The last piece of a robot arm: tools bolt to it, and it houses a small circuit board with the tool's socket and two buttons.

Heights are from the tool face.
- Tool face to ISO 9409-1-50-4-M6: register 63 mm, recess 31.5 H7, four M6 on a 50 mm circle, 6 H7 dowel hole on the same circle.
- Wrist: its spigot, 63.96 mm across and 9 mm long, enters from above; its shoulder rests at 47.5 mm. Eight M3 threads point outward at 43.1 mm height, the first at 22.5°, and a 4 mm pin at 0° and 43.5 mm height.
- Band: silicone, 9 mm wide, stretched over the 73 mm collar once the screws are in; it covers them and the pin's slot.
- Board: 59 mm across, two 2.7 mm holes 50 mm apart.
- Socket and two buttons: M10 × 0.75, threads 9 mm long, 13 mm heads, facing outward, the buttons 60° apart and the socket opposite them.
- Load: 5 kg, centre of mass 50 mm beyond the face.
- Steam, splashes, daily wiping.
- 600 a year.

The standard fixes the tool face and the wrist fixes the other end, so my task is the room between them. I turn a cup 76 mm across from 6061, open toward the wrist, and anodise it against wiping.

The floor depends on the tool's threads. M6 holes 10 mm deep, with their drill run-out, go in 12 mm. I put the board's ledge at 17 mm, which leaves 5 mm of metal over them and no way in for water. Inside the bolt circle the floor drops to 13 mm in a 40 mm well, and 7 mm remains above the recess.

The room is 62 mm wide, enough for the 59 mm board. Its wall is 7 mm. Socket and buttons sit at 26 mm height, each on a flat 14 mm seat cut 2 mm deep, so their heads can seal on the round outside; 5 mm of thread remains behind. The collar has eight countersinks and one slot for the wrist's screws and pin.

The model, in build123d:

```python
"""Tool flange."""

import math
from types import SimpleNamespace
from build123d import *

FLANGE_FACE = 107  # from the middle of the last joint's branch to the tool face
JOINT_GAP = 0.5  # between a barrel and what it turns
KEY_PLAY = 0.1  # on each side of a coupling's pin
LEAD = 0.5  # lead-in chamfer
BREAK = 0.3  # small chamfer
PITCH = {2.5: 0.45, 3: 0.5, 4: 0.7, 5: 0.8, 6: 1, 8: 1.25}
CLEAR = {2.5: 2.9, 3: 3.4, 4: 4.5, 6: 6.6, 8: 9}  # ISO 273
SINK = {3: 6.9, 4: 9}  # countersinks for ISO 10642
POST_GAP = 0.2
CAP_DECK = 6.8
HOLDER_PILLAR = 30
BOARD_PILLAR = 15
BOARD_T, PLATE_T, BEARING_W = 1.6, 6, 7
SEAL_W = 4
PILOT = 2
REAR_PILOT = 2.5
RUN_GAP = 0.5
REGISTER_STEP = 0.25
CAM_WALL = 8.5
SHIM_T = 1
STAR_T = 1.5
THRUST_T = 1
LINING_T = 1
NUT_WEB = 1.5
RING_T, RING_GAP, POLE_PAIRS = 2, 1.3, 32
HUB_H = 7
TUBE_STOP = 1.5
TUBE_NOSE = 2.5
HOLDER_T = 1.5


def joint_sizes(pick):
    """A joint's sizes, large or small. The tool flange takes only the small coupling's sizes and face from them; boards and flanges named here are the joint's own.
    Here z is the joint's axis, from the middle of the branch toward the cap, and the branch points along x; the tool flange's own z starts at the tool face."""
    s = SimpleNamespace(name=pick("Large", "Small"))
    s.barrel_r, s.mouth_r, s.cap_r, s.belly = pick(62.5, 41.5), pick(59, 39.5), pick(61.5, 41), 10
    s.mouth, s.seam = pick(-70, -59), pick(51, 43)
    s.branch, s.branch_r, s.blend = pick(77, 54), pick(57, 38.5), pick(4, 3)
    s.band_w, s.band_r, s.band_crown = pick(11, 9), pick(57.5, 38.5), 0.7
    s.cap_edge, s.disc_r, s.pillar_r = pick(6, 5), pick(48, 27.5), pick(53, 32)
    s.collar_r, s.spigot_r, s.dish_r = pick(55.5, 36.5), pick(50, 32), pick(43, 26)  # coupling
    s.screw, s.coupling_n, s.coupling_l = pick(4, 3), pick(20, 8), pick(12, 10)
    s.screw_z, s.key_d, s.key_l = s.band_w / 2, pick(5, 4), pick(12, 10)  # its screws and its pin
    s.lip_r, s.cap_bore = pick(59.4, 38.6), pick(56.5, 36)
    s.room_r, s.sleeve_r, s.boss_circle, s.floor_t = pick(58, 37.5), pick(47, 28.5), pick(48, 30.5), pick(10.5, 8)
    s.ribs, s.way_w, s.slot_w = pick((105, 135, 165, 195, 225, 255), (90, 135, 180, 225, 270)), pick(20, 12), pick(17, 9)
    # Strain wave gear, silk-hat unit of size 25 or 14 with its crossed roller bearing
    s.gear_r, s.ring_r, s.race_r, s.tooth_r, s.cam_r = pick(55, 35), pick(42.5, 25), pick(45, 27), pick(31.3, 18), pick(30.4, 17.3)
    s.ring_w, s.roller_w, s.hat_t = pick(12, 8), pick(19, 13.5), pick(3, 2)
    s.gear_circle, s.ring_circle, s.gear_n, s.gear_turn = pick(51, 32), pick(38.5, 22), pick(12, 8), pick(0, 22.5)
    s.gear_l, s.ring_l, s.web_t, s.front_t, s.front_land = pick(35, 25), pick(12, 10), pick(6, 4.5), pick(4, 3), pick(2.5, 2)
    s.cam_screw, s.cam_circle, s.cam_web, s.cam_bore = pick(3, 2.5), pick(14, 9.25), pick(10, 10.5), pick(11, 7)
    s.cam_hub, s.well_r, s.flange_boss, s.flange_nose = pick(20, 13), pick(23.5, 17), pick(27, 19), pick(12, 9)
    s.ring_cord, s.hat_cord, s.track_r, s.mouth_seat = pick(33, 18.5), pick(46, 28), pick(52.5, 32.5), pick(56.5, 36)  # radii of its seals
    s.gear_average, s.gear_peak = pick(140, 14), pick(204, 36)  # N m
    # Frameless motor 85 x 23 or 50 x 14, sealed bearings 61807 or 61805
    s.stator_r, s.gap_r, s.rotor_bore, s.stack, s.coil, s.coil_r = pick(42.5, 25), pick(31.5, 17.5), pick(25.5, 13), pick(23, 14), pick(5.5, 4), pick(40.3, 23.4)
    s.neck_r, s.journal_r, s.bearing_r, s.seal_r = pick(41, 24), pick(17.5, 12.5), pick(23.5, 18.5), pick(21, 16)
    s.motor_torque, s.motor_amps, s.amps, s.peak_amps = pick(2.4, 0.42), pick(21, 4.4), pick(19, 3), pick(28, 6)  # the motor's rating; the drive's limits, without end and for 2 s
    s.tube_r, s.nose_r, s.tube_seat, s.tube_bore, s.shaft_bore = pick(11, 7.5), pick(10, 7), pick(10, 6.75), pick(9, 6), pick(11.75, 8)
    s.tube_press = pick(0.02, 0.015)  # on the radius, u6 in H7: it still grips when the flange is warm
    s.tail_r, s.flat_r = pick(15, 10), pick(14, 9.3)
    s.pin_circle, s.star_arms, s.star_root, s.star_fillet = pick(30, 24), pick(3, 4), pick(9, 6.5), pick(7, 3)
    s.encoder_r, s.pole_w, s.track_gap = pick(22.25, 16.75), pick(2, 1.5), pick(4, 3.6)  # rings for the readers iC-MU200 and iC-MU150
    s.reader_r = POLE_PAIRS * s.pole_w / math.pi - s.track_gap / 2  # midway between the two tracks
    s.branch_socket, s.tube_socket, s.motor_socket = pick((43, 62), (28, 62)), pick((42, 148), (27, 145)), pick((46, -84), (30, -85))  # radius and angle on the board
    s.board_angles = pick((55, 160, 208), (97, 208, 303))
    # Heights, from the output end up
    s.face = s.mouth - JOINT_GAP
    s.ring_z = s.face + pick(5, 4)
    s.roller_z = s.ring_z + s.ring_w
    s.hat_z = s.roller_z + s.roller_w
    s.front_z = s.hat_z + s.hat_t
    s.seat_z = s.front_z + s.front_t
    s.floor_z = s.seat_z + s.floor_t
    s.seal_z = s.front_z + pick(-3.5, 0)
    s.bearing_z = s.seal_z + SEAL_W + SHIM_T
    s.stack_z = s.bearing_z + BEARING_W + pick(2, 5)
    s.shoulder_z = s.stack_z + s.stack
    s.rear_z = s.shoulder_z + pick(10, 7.5)
    s.deck_z, s.journal_z = s.rear_z + PLATE_T, pick(s.rear_z - REAR_PILOT, s.shoulder_z)
    s.clutch_z, s.board_z = s.deck_z + 0.5, s.deck_z + BOARD_PILLAR
    s.star_z = s.clutch_z + THRUST_T + LINING_T
    s.wave_z = s.star_z + STAR_T + LINING_T + THRUST_T
    s.shaft_z, s.tail_z = s.roller_z + RUN_GAP, s.board_z - RING_GAP - RING_T - NUT_WEB
    s.encoder_z = s.board_z + BOARD_T + RING_GAP
    s.cam_z = s.shaft_z + PILOT
    s.web_z, s.well_z, s.neck_z = s.ring_z - s.web_t, s.ring_z - RUN_GAP - SEAL_W, s.cam_z + CAM_WALL + 1
    s.tube_z, s.tube_top = s.face - s.band_w + TUBE_STOP, s.encoder_z + HUB_H + TUBE_NOSE
    s.holder_z = s.deck_z + HOLDER_PILLAR
    s.cap_pillar = pick(15, 12)
    s.ledge_z = s.holder_z + HOLDER_T + s.cap_pillar + POST_GAP
    s.top = s.ledge_z + CAP_DECK
    s.key_slot = 1.5 * s.key_d + 0.5
    s.plate_r, s.way_r, s.front_r, s.cam_pilot = s.room_r - 1, (s.sleeve_r + s.room_r) / 2, s.gear_r - REGISTER_STEP, s.journal_r - 1
    return s


SMALL = joint_sizes(lambda large, small: small)
BOLT_ANGLES = (45, 135, 225, 315)
REGISTER_R, REGISTER_H, RECESS_R, RECESS_H, TOOL_CIRCLE, TOOL_SCREW, TOOL_THREAD, DOWEL_D, DOWEL_L = 31.5, 4, 15.75, 6, 25, 6, 10, 6, 12
FLANGE_R, FLANGE_H = 38, FLANGE_FACE + SMALL.face
FLANGE_ROOM_R, FLANGE_LEDGE, FLANGE_WELL_R, FLANGE_WELL = 31, 17, 20, 13
TOOL_BOARD_HOLES = [(0, -25), (0, 25)]
PORT_Z = 26
PORT_THREAD = 10
PORT_SEAT_D = 14
PORT_SEAT_R = 36
BUTTON_ANGLES, SOCKET_ANGLE = (-57, -117), 93
DOWN = (Align.CENTER, Align.CENTER, Align.MAX)


def polar(r, angle, z=0):
    return Vector(r * math.cos(math.radians(angle)), r * math.sin(math.radians(angle)), z)


def spaced(count, first=0):
    return [first + 360 * k / count for k in range(count)]


def circle_of(r, angles, z, flip=False):
    """Places on a bolt circle; their z points out of the face."""
    return [Pos(polar(r, a, z)) * Rot(180 * flip, 0, 0) for a in angles]


def spokes(r, angles, z):
    """Places round a cylinder; their z points outward."""
    return [Rot(0, 0, a) * Pos(r, 0, z) * Rot(0, 90, 0) for a in angles]


def coupling_places(s, r, z):
    return spokes(r, spaced(s.coupling_n, 180 / s.coupling_n), z)


def key_place(r, z):
    """The one pin that lets a coupling go together one way only. The screws clamp the collar to the spigot; that and their cones carry the torque, without play."""
    return spokes(r, [0], z)[0]


def contour(corners):
    """Points of a closed outline. A corner's third number is its chamfer, or its radius if negative; an arc's end carries its centre."""
    points = []
    for before, here, after in zip(corners[-1:] + corners[:-1], corners, corners[1:] + corners[:1]):
        p, size = Vector(*here[:2]), here[2] if len(here) > 2 else 0
        a, b = (Vector(*before[:2]) - p).normalized(), (Vector(*after[:2]) - p).normalized()
        if size > 0:
            points += [(p + a * size, None), (p + b * size, None)]
        elif size < 0:
            half = math.radians(a.get_angle(b)) / 2
            back = -size / math.tan(half)
            points += [(p + a * back, None), (p + b * back, p - (a + b).normalized() * size / math.sin(half))]
        else:
            points.append((p, None))
    return points


def section(corners, plane=Plane.XZ):
    points = contour(corners)
    with BuildSketch(plane) as sketch:
        with BuildLine():
            for (a, _), (b, centre) in zip(points[-1:] + points[:-1], points):
                if centre is None:
                    Line(a, b)
                else:
                    ThreePointArc(a, centre + ((a + b) / 2 - centre).normalized() * (a - centre).length, b)
        make_face()
    return sketch.sketch


def turned(corners):
    with BuildPart() as piece:
        revolve(section(corners), Axis.Z)
    return piece.part


def drill(places, d, depth):
    with Locations(*places):
        Cylinder(d / 2, depth, align=DOWN, mode=Mode.SUBTRACT)


def tap_blind(places, size, depth):
    drill(places, size, depth)
    drill(places, size - PITCH[size], depth + 2 * PITCH[size])


def countersink(places, size, depth):
    r, sink = CLEAR[size] / 2, SINK[size] / 2
    cutter = turned([(0, -depth), (r, -depth), (r, r - sink), (sink + 0.2, 0.2), (0, 0.2)])
    with Locations(*places):
        add(cutter, mode=Mode.SUBTRACT)


def collar_holes(s, frame):
    """The countersunk holes and the pin's slot of a coupling collar whose face lies at the frame's origin and looks along its z."""
    wall, half = s.collar_r - s.spigot_r, s.key_d / 2 + KEY_PLAY
    countersink([frame * p for p in coupling_places(s, s.collar_r, -s.screw_z)], s.screw, wall + 0.5)
    flank = [(0, half + LEAD), (LEAD, half), (s.key_slot, half)]
    slot = section(flank + [(x, -y) for x, y in flank[::-1]], Plane(frame * key_place(s.spigot_r + wall / 2, 0)))
    extrude(slot, wall / 2 + 1, both=True, mode=Mode.SUBTRACT)


def tool_flange_section():
    s, neck = SMALL, FLANGE_H - SMALL.band_w
    return [(0, RECESS_H), (RECESS_R, RECESS_H), (RECESS_R, 0, LEAD), (REGISTER_R, 0, LEAD), (REGISTER_R, REGISTER_H), (FLANGE_R, REGISTER_H, -2), (FLANGE_R, neck, BREAK),
            (s.collar_r, neck), (s.collar_r, FLANGE_H, BREAK), (s.spigot_r, FLANGE_H, LEAD), (s.spigot_r, neck - 1), (FLANGE_ROOM_R, neck - 1), (FLANGE_ROOM_R, FLANGE_LEDGE),
            (FLANGE_WELL_R, FLANGE_LEDGE, BREAK), (FLANGE_WELL_R, FLANGE_WELL), (0, FLANGE_WELL)]


ports = spokes(FLANGE_R + 1, (*BUTTON_ANGLES, SOCKET_ANGLE), PORT_Z)
with BuildPart() as piece:
    revolve(section(tool_flange_section()), Axis.Z)
    tap_blind(circle_of(TOOL_CIRCLE, BOLT_ANGLES, 0, flip=True), TOOL_SCREW, TOOL_THREAD)
    drill(circle_of(TOOL_CIRCLE, [0], 0, flip=True), DOWEL_D, DOWEL_L / 2 + 1)
    tap_blind([(*p, FLANGE_LEDGE) for p in TOOL_BOARD_HOLES], 2.5, 5.5)
    drill(ports, PORT_SEAT_D, FLANGE_R + 1 - PORT_SEAT_R)
    drill(ports, PORT_THREAD, FLANGE_R - FLANGE_ROOM_R + 2)
    collar_holes(SMALL, Pos(0, 0, FLANGE_H))

result = piece.part
```
